Twenty magnets, in two aligned rows of ten, ride on the core that this sheet forms, 133 sheets to a 48 mm stack, in a servo motor's rotor. Each magnet is 8.1 mm wide with a flat underside, which must lie 13.5 mm from the axis; in each row they are spaced evenly at 36 degrees, and all are bonded on. The steel shaft is 20.04 mm across there, with a keyway 3 mm wide whose floor is 8.8 mm from the axis, on the centre line of one magnet in each row.

The core carries the magnets' flux from pole to pole and passes 8.36 N m of peak torque to the shaft, in both directions, at up to 6,000 rpm. Twelve stator slots sweep past and make the field ripple. The sheets must slide onto the shaft. We need 6.65 million a year.

A rippling field asks for insulated sheet, so this is 0.35 mm M270-35A, coated on both sides. Bore and outline are cut at one stroke of a compound die, because any runout between them would unbalance the rotor.

Ten flat seats, 8.2 wide, are cut into a 29.2 circle at 13.5 from the axis. Between them stand ridges about 0.5 high, which place the magnets while their bond sets. Under the seats 3.5 mm of iron remains for the flux.

The bore of 20.08 slides over the shaft with 0.04 to spare. A tongue, 2.94 wide, reaches 1.14 into the bore and carries the torque: 8,360 / 9.4 = 890 N over about 1 mm of flank and 46.5 mm of steel is 19 MPa, low for this sheet. It clears the keyway's floor by 0.1, so the bore alone centres the sheet.

The part in FreeCAD (millimetres):

```python
"""Rotor lamination."""

import FreeCAD as App
import Part
from FreeCAD import Vector

TONGUE_W, TONGUE_FLOOR, TONGUE_PLAY = 3, 8.8, 0.06
SHEET = 0.35
POLES = 10
CORE_D, CORE_BORE, MAGNET_SEAT = 29.2, 20.08, 13.5
MAGNET_W = 8.1

lamination = Part.makeCylinder(CORE_D / 2, SHEET).cut(Part.makeCylinder(CORE_BORE / 2, SHEET))
# the seams go to +y, where a magnet seat and the tongue take them away
lamination.rotate(Vector(0, 0, 0), Vector(0, 0, 1), 90)

seat_w = MAGNET_W + 0.1
seat = Part.makeBox(3, seat_w, SHEET, Vector(MAGNET_SEAT, -seat_w / 2, 0))
seats = [seat.rotated(Vector(0, 0, 0), Vector(0, 0, 1), 90 + i * 360 / POLES) for i in range(POLES)]
lamination = lamination.cut(seats)

tongue_w = TONGUE_W - TONGUE_PLAY
tongue = Part.makeBox(tongue_w, 3, SHEET, Vector(-tongue_w / 2, TONGUE_FLOOR + 0.1, 0))
lamination = lamination.fuse(tongue).removeSplitter()

result = lamination
Part.show(result)
```
